Each strip has three identical conductors, one per pole, so we need 60,000 a year. One carries up to 16 A, continuously, in still air at 45 °C, and feeds 24 outlet contacts.

Take the cord end of the outlet row as x = 0; the row ends at 739, where a cap closes it. The conductor is pushed in from the cord end through 28 contact eyes of 2.8 mm bore, all in one line. Depending on the pole, the first begins at x = 14 and the last ends at 724.4. Between them it lies in open plastic saddles 2.8 wide. Every eye is then soldered.

At the cord end a butt crimp, centred at x = -10, grips the last 7.5 mm. It accepts 4 to 6 mm² on this side.

Round wire suits this best: the eyes are round, the crimp is made for wire, and a straight length needs no tool of its own. Copper keeps the loss small, and tin plating helps the solder.

A diameter of 2.5 leaves 0.15 all round in the eyes, enough to thread and for solder to fill. It gives 4.9 mm², inside the crimp's range, and 16 / 4.9 = 3.3 A/mm². The whole length has 2.6 milliohm at 20 °C and about 2.9 in use, so it loses at most 0.75 W.

The bar is 739 long, from x = -10 to 729. That reaches the middle of the crimp and passes the last eye by 4.6 mm, with 10 mm left to the row's end.

Both ends are chamfered by 0.6 to a 1.3 mm nose. A square end would catch on the rims of 28 eyes; this one finds its way, and either end can lead.

The part in FreeCAD (millimetres):

```python
"""Bus bar. Its cord end lies at x = 0 here, which is x = -10 from the start of the outlet row."""

import FreeCAD as App
import Part
from FreeCAD import Vector

TRIPLES, SINGLES = 6, 4
C13 = dict(pitch=24, length=37)
C19 = dict(pitch=42, length=42)
BAR_D = 2.5
BAR_POINT = 0.6


def module_length(kind, count):
    return kind["length"] + (count - 1) * kind["pitch"]


ROW = [(C13, 3)] * TRIPLES + [(C13, 2)] + [(C19, 1)] * SINGLES
ROW_L = [module_length(kind, count) for kind, count in ROW]
BAR_L = sum(ROW_L)

bar = Part.makeCylinder(BAR_D / 2, BAR_L, Vector(0, 0, 0), Vector(1, 0, 0))
rims = [edge for edge in bar.Edges if isinstance(edge.Curve, Part.Circle)]
bar = bar.makeChamfer(BAR_POINT, rims)

result = bar
Part.show(result)
```
